The base of a micro servo closes the electronics bay, takes the housing's screw heads and stops a tug on the lead. Take the middle of its underside as datum. It meets an aluminium case, 23.2 x 12.3 mm with a 10.3 mm wide bore that ends in a half circle at x -10.6, at height 4.7 mm. A board 17.5 x 9.4 x 0.8 mm, with its corners cut off at 45° by 2.0 mm each way and narrowed to 8.2 mm for a length of 1.7 mm at x 0.9, hangs from soldered joints with its underside at 3.0 mm and pins down to 2.2 mm; it must not be strained, but needs catching in a knock. The motor, 8 mm along x by 10 mm, ends at 4.0 mm at x 6.2. Screws of 1.2 mm, with heads 2.3 mm across and 1.0 mm high, enter from below at x ±9.9, y ±4.45, and nothing may stand below the base. Three 1.2 mm cores leave side by side at the -x end, just under the case. Yearly need: 50,000, for use at -10 to 50 °C.

The cover is a shallow tray with small ribs and a notch, all open toward the rim or the base, so it moulds in PC-ABS without slides. The floor is 1.0 mm and the walls 1.1 mm.

Each corner is cut back 3.0 mm and 1.2 mm high, which sinks the 1.0 mm screw heads by 0.2 mm.

Four ribs do two jobs. Their tips rise 0.6 mm into the case's bore with 0.08 mm of play and locate the cover sideways and toward -x; the screws do the rest. Their ledges stop 0.2 mm below the board, and their sides 0.3 mm from its edge, so the cover puts no load on the solder joints until a knock bends the board.

A pocket in the rim leaves 0.25 mm round the motor and 0.2 mm under it.

The lead's notch is 3.9 mm wide for 3.6 mm of cores, and 1.3 mm high. A round ridge across it leaves 1.0 mm, which squeezes each core by a sixth and takes the tug.

The part in CadQuery (millimetres):

```python
"""Bottom cover. Origin: the middle of the base."""

import cadquery as cq

CASE_L, CASE_W, CASE_R = 23.2, 12.3, 0.8
WALL = 1.0
DRAFT = 0.5  # degrees
EDGE_R = 0.3
BOTTOM_H, MIDDLE_H = 4.7, 13.3
SEAM_Z = BOTTOM_H + MIDDLE_H
SCREW_INSET = 1.7
SCREW_X, SCREW_Y = CASE_L / 2 - SCREW_INSET, CASE_W / 2 - SCREW_INSET
SCREWS = [(sx * SCREW_X, sy * SCREW_Y) for sx in (-1, 1) for sy in (-1, 1)]
STAGE_1 = dict(module=0.2, pinion=9, wheel=48)
STAGE_2 = dict(module=0.2, pinion=12, wheel=48)
OUTPUT_X = -5.5
PIN_X = OUTPUT_X + STAGE_2["module"] * (STAGE_2["pinion"] + STAGE_2["wheel"]) / 2
MOTOR_X = PIN_X + STAGE_1["module"] * (STAGE_1["pinion"] + STAGE_1["wheel"]) / 2
BORE_W, BORE_L = CASE_W - 2 * WALL, CASE_L - 2 * WALL
SEAT_DEPTH = 2.0
DECK_Z = SEAM_Z - SEAT_DEPTH
MOTOR_D, MOTOR_FLATS, MOTOR_L = 10, 8, 12
TAG_BOSS_H = 0.2
RELIEF, RELIEF_H, RELIEF_R, RELIEF_EDGE_R = 3.0, 1.2, 1.2, 0.5
TRAY_WALL = 1.1
MOTOR_ROOM, MOTOR_ROOM_DEPTH = 0.25, 0.9  # round and under the motor's end
SCREW_HOLE_D, SCREW_BOSS_D, SCREW_BOSS_DROP = 1.4, 3.3, 1.0
RIB_T, RIB_RISE, RIB_PLAY, RIB_CHAMFER, LEDGE_W, LEDGE_GAP = 1.1, 0.6, 0.08, 0.2, 0.5, 0.2
SIDE_RIB_X, END_RIB_Y = 0.9, 2.55
BOARD_L = 17.5
BOARD_W = 9.4
BOARD_T = 0.8
BOARD_WAIST = 8.2
BOARD_PLAY = 0.3
BOARD_Z = DECK_Z - MOTOR_L - TAG_BOSS_H - BOARD_T  # soldered up against the motor's end bell
NOTCH_W, NOTCH_H, PINCH_H = 3.9, 1.3, 0.3  # a round ridge in the notch squeezes the lead by a sixth


def motor_outline(play=0.0):
    """The section of the motor's can, with play all round."""
    return cq.Sketch().circle(MOTOR_D / 2 + play).rect(MOTOR_FLATS + 2 * play, CASE_W, mode="i")


def rounded_block(length, width, r, top, depth, taper=0):
    """A block with rounded corners, drawn at its top and extruded down."""
    outline = cq.Sketch().rect(length, width).vertices().fillet(r)
    return cq.Workplane("XY", origin=(0, 0, top)).placeSketch(outline).extrude(-depth, taper=taper)


def corner_blocks(reach, r, top, taper=0):
    """Rounded blocks on the four corners of the case, from the base up."""
    block = rounded_block(2 * reach, 2 * reach, r, top, top, taper).val()
    return cq.Workplane("XY").rarray(CASE_L, CASE_W, 2, 2).eachpoint(lambda loc: block.moved(loc))


room = rounded_block(
    CASE_L - 2 * TRAY_WALL, CASE_W - 2 * TRAY_WALL, CASE_R, BOTTOM_H, BOTTOM_H - WALL, DRAFT
)
# Steps over the corner reliefs, and screw bosses
for reach, r, top in (
    (RELIEF + WALL, RELIEF_R + WALL, RELIEF_H + WALL),
    (SCREW_INSET + SCREW_BOSS_D / 2, SCREW_BOSS_D / 2, BOTTOM_H - SCREW_BOSS_DROP),
):
    room = room.cut(corner_blocks(reach, r, top, -DRAFT))

cover = rounded_block(CASE_L, CASE_W, CASE_R, BOTTOM_H, BOTTOM_H, DRAFT)
# Corner reliefs for the screw heads
cover = cover.cut(corner_blocks(RELIEF, RELIEF_R, RELIEF_H))
cover = (
    cover.edges()
    .filter(
        lambda e: EDGE_R < e.Center().z < RELIEF_H - EDGE_R
        and max(abs(e.Center().x) - CASE_L / 2, abs(e.Center().y) - CASE_W / 2) > -EDGE_R
    )
    .fillet(RELIEF_EDGE_R)
)
cover = cover.faces("<Z").edges().fillet(EDGE_R)
cover = cover.cut(room)

# Four ribs: their ledges catch the board in a knock, and their tips enter the middle case
end_rib_x = -(BORE_L + WALL) / 2 + BOARD_W / 4
for inset, top in ((-BOARD_PLAY, BOTTOM_H + RIB_RISE), (LEDGE_W, BOARD_Z - LEDGE_GAP)):
    ribs = (
        cq.Sketch()
        .push([(SIDE_RIB_X, 0)])
        .rect(RIB_T, BORE_W + WALL)
        .reset()
        .push([(end_rib_x, -END_RIB_Y), (end_rib_x, END_RIB_Y)])
        .rect(BOARD_W / 2, RIB_T)
        .reset()
        .rect(BOARD_L - 2 * inset, BOARD_WAIST - 2 * inset, mode="s")
    )
    cover = cover.union(
        cq.Workplane("XY", origin=(0, 0, WALL)).placeSketch(ribs).extrude(top - WALL, taper=DRAFT)
    )
cover = cover.cut(
    cq.Workplane("XY", origin=(0, 0, BOTTOM_H))
    .rect(CASE_L, CASE_W)
    .slot2D(BORE_L - 2 * RIB_PLAY, BORE_W - 2 * RIB_PLAY)
    .extrude(RIB_RISE)
)
cover = cover.faces(">Z").edges().chamfer(RIB_CHAMFER)

# Relief for the motor's end
cover = cover.cut(
    cq.Workplane("XY", origin=(MOTOR_X, 0, BOTTOM_H))
    .placeSketch(motor_outline(MOTOR_ROOM))
    .extrude(-MOTOR_ROOM_DEPTH)
)

# Screw holes, and the notch that pinches the lead
cover = cover.cut(
    cq.Workplane("XY").pushPoints(SCREWS).circle(SCREW_HOLE_D / 2).extrude(BOTTOM_H)
)
notch_origin = ((WALL - CASE_L) / 2, 0, BOTTOM_H - NOTCH_H)
ridge = cq.Workplane("XZ", origin=notch_origin).circle(PINCH_H).extrude(NOTCH_W / 2, both=True)
notch = (
    cq.Workplane("XZ", origin=notch_origin)
    .center(0, NOTCH_H / 2)
    .rect(2 * WALL, NOTCH_H)
    .extrude(NOTCH_W / 2, both=True)
    .cut(ridge)
)
cover = cover.cut(notch)

result = cover
```
